Design the rotor shaft of a 370 W motor that runs at 1,400 rpm in either direction; 4,000 are needed a year. All positions are from the motor's flange face, positive toward the fan: a hollow shaft with a 14 mm bore and a 5 mm keyway, 2.3 mm deep, takes the drive over the 30 mm in front of the face, 6202 bearings (15 x 35 x 11) begin at 8 and 158 mm, and 15 mm seal lips run at 5 and 174 mm. The rotor core, with a 20 mm bore, lies from 53.5 to 123.5 mm, weighs 1.6 kg with its cage and has an air gap of 0.3 mm; a fan whose 14 mm bore has a flat 5.5 mm from the axis must be held between 181 and 199 mm, and a spring behind the rear bearing pushes everything toward the flange with 60 N.

370 W at 1,400 rpm (147 rad/s) is 2.5 Nm. Even an 11 mm round, all that is left beside the keyway, sees only 10 N/mm², so C45 needs no hardening for strength. The shaft is turned, with milled keyway and flat and ground seats and seal tracks.

- **Drive end:** a 20 mm round-ended key has 15 mm of straight flank. 360 N on 15 x 2 mm is 12 N/mm².
- **Core:** it is shrunk on from the fan end, 0.05 mm tight, up to a 23 mm collar. Pressed on cold, at 200 N/mm² and a friction of 0.1, it would take up to 90 kN. That is 670 N/mm² on the shaft's 13 mm end face, and C45 yields below 500. Heated to 350 °C, the core's bore grows by 0.08 mm and slips on. The torque asks for 0.06 N/mm² of friction, so it needs no key. The hot bore has only 0.03 mm to spare, and a sharp edge at the seat's end would catch the laminations, so the 2 mm behind the core, from 123.5 mm, taper down to 19 mm. 
- **Bearings:** shoulders at 19 and 158 mm carry the spring's push from one bearing to the other.
- **Seals:** their tracks are 0.05 mm below the bearing seats, so the bearings slide over them. They are plunge-ground, because the fine thread that turning leaves would pump water under the lip in one of the two directions. 
- **Fan:** a flat drives it both ways; the flat's end and a circlip groove at 199 mm locate it.

The model, in build123d:

```python
"""Motor shaft."""

from build123d import *

EDGE = 0.4
K5 = 0.01
PRESS = 0.05
TRACK = 0.04
BALL = {6004: (20, 42, 12), 6005: (25, 47, 12), 6010: (50, 80, 16), 6201: (12, 32, 10), 6202: (15, 35, 11), 6203: (17, 40, 12)}  # ISO 15
KEYS = {14: (5, 3, 2.3), 16: (5, 3, 2.3), 19: (6, 3.5, 2.8), 28: (8, 4, 3.3)}  # DIN 6885, by shaft: width, depth in shaft and in hub
UP = (0, 0, 1)
ON = (Align.CENTER, Align.CENTER, Align.MIN)
SHAFT_D = 14
SHAFT_OUT = 30
FRAME_START = 31
FRAME_END = 146
FRAME_MID = (FRAME_START + FRAME_END) / 2
CORE_LONG = 70
ROTOR_BORE = 20
CORE_START = FRAME_MID - CORE_LONG / 2
ROTOR_BEARINGS = (8, 158)
WAVE_HIGH = 1.7
REAR_SEAT = ROTOR_BEARINGS[1] + BALL[6202][2] + WAVE_HIGH
FAN_START, FAN_END, FAN_FLAT, SHAFT_END = 181, 199, 5.5, 203


def outline(points):
    """A face through the points; a third number rounds that corner."""
    with BuildSketch() as flat:
        with BuildLine():
            Polyline([p[:2] for p in points], close=True)
        make_face()
        for x, y, radius in (p for p in points if len(p) == 3):
            fillet(flat.vertices().sort_by_distance((x, y, 0))[0], radius)
    return flat.sketch


def revolved(points, on=Plane.XY):
    """The solid of a section (r, z), turned about the plane's normal."""
    with BuildPart() as solid:
        with BuildSketch(Plane(on.origin, on.x_dir, -on.y_dir)):
            add(outline(points))
        revolve(axis=Axis(on.origin, on.z_dir))
    return solid.part


def steps(z, *rows, bore=False):
    """The profile (r, z) of diameters in a row, each (d, where it ends), with chamfers on the edges that stand out; a cone also has the d at its end."""
    along, out, points = EDGE if rows[-1][1] > z else -EDGE, -1 if bore else 1, []
    before = rows[0][0] - 2 * out
    for (d, end, *cone), after in zip(rows, [*(row[0] for row in rows[1:]), rows[-1][0] - 2]):
        last = cone[0] if cone else d
        points += [(d / 2 - out * EDGE, z), (d / 2, z + along)] if out * (d - before) > 4 * EDGE and not cone else [(d / 2, z)]
        points += [(d / 2, end - along), (d / 2 - EDGE, end)] if d - after > 4 * EDGE and not (bore or cone) else [(last / 2, end)]
        z, before = end, last
    return list(dict.fromkeys(points))


def within(profile, on=Plane.XY):
    """All between a profile and its axis: a shaft, or the room of a bore."""
    return revolved([(0, profile[0][1]), *profile, (0, profile[-1][1])], on)


def ring(inner, outer, z, high, on=Plane.XY):
    return revolved([(inner / 2, z), (outer / 2, z), (outer / 2, z + high), (inner / 2, z + high)], on)


def key_seat(d, z, long):
    return Plane((d / 2 - KEYS[d][1], 0, z), UP, (1, 0, 0)).location


def make_key(d, z, long):
    with BuildPart() as key:
        with BuildSketch():
            SlotOverall(long, KEYS[d][0])
        extrude(amount=KEYS[d][0])
    return key.part


MOTOR_KEY = (SHAFT_D, -15, 20)
MOTOR_SHAFT_ROWS = [(13, 1 - SHAFT_OUT, SHAFT_D - 0.02), (SHAFT_D - 0.02, -0.5), (SHAFT_D - 0.02, 0.6, 15 - TRACK), (15 - TRACK, ROTOR_BEARINGS[0] - 0.5), (15 + K5, ROTOR_BEARINGS[0] + BALL[6202][2]),
                    (ROTOR_BORE, CORE_START - 4), (23, CORE_START), (ROTOR_BORE + PRESS, CORE_START + CORE_LONG), (ROTOR_BORE + PRESS, CORE_START + CORE_LONG + 2, 19),  # the core is shrunk on over the taper, up to the collar
                    (19, ROTOR_BEARINGS[1]), (15 + K5, REAR_SEAT), (15 - TRACK, FAN_START - 1.5), (15 - TRACK, FAN_START, SHAFT_D), (SHAFT_D, SHAFT_END - 1), (SHAFT_D, SHAFT_END, 13)]
FAN_GROOVE = (13.4, SHAFT_D, FAN_END, 1.1)  # DIN 471 14 x 1

with BuildPart() as shaft:
    add(within(steps(-SHAFT_OUT, *MOTOR_SHAFT_ROWS)))
    add([key_seat(*MOTOR_KEY) * make_key(*MOTOR_KEY), ring(*FAN_GROOVE)], mode=Mode.SUBTRACT)
    with Locations((FAN_FLAT + 2, 0, FAN_START)):
        Box(4, SHAFT_D, SHAFT_END - FAN_START, align=ON, mode=Mode.SUBTRACT)

result = shaft.part
```
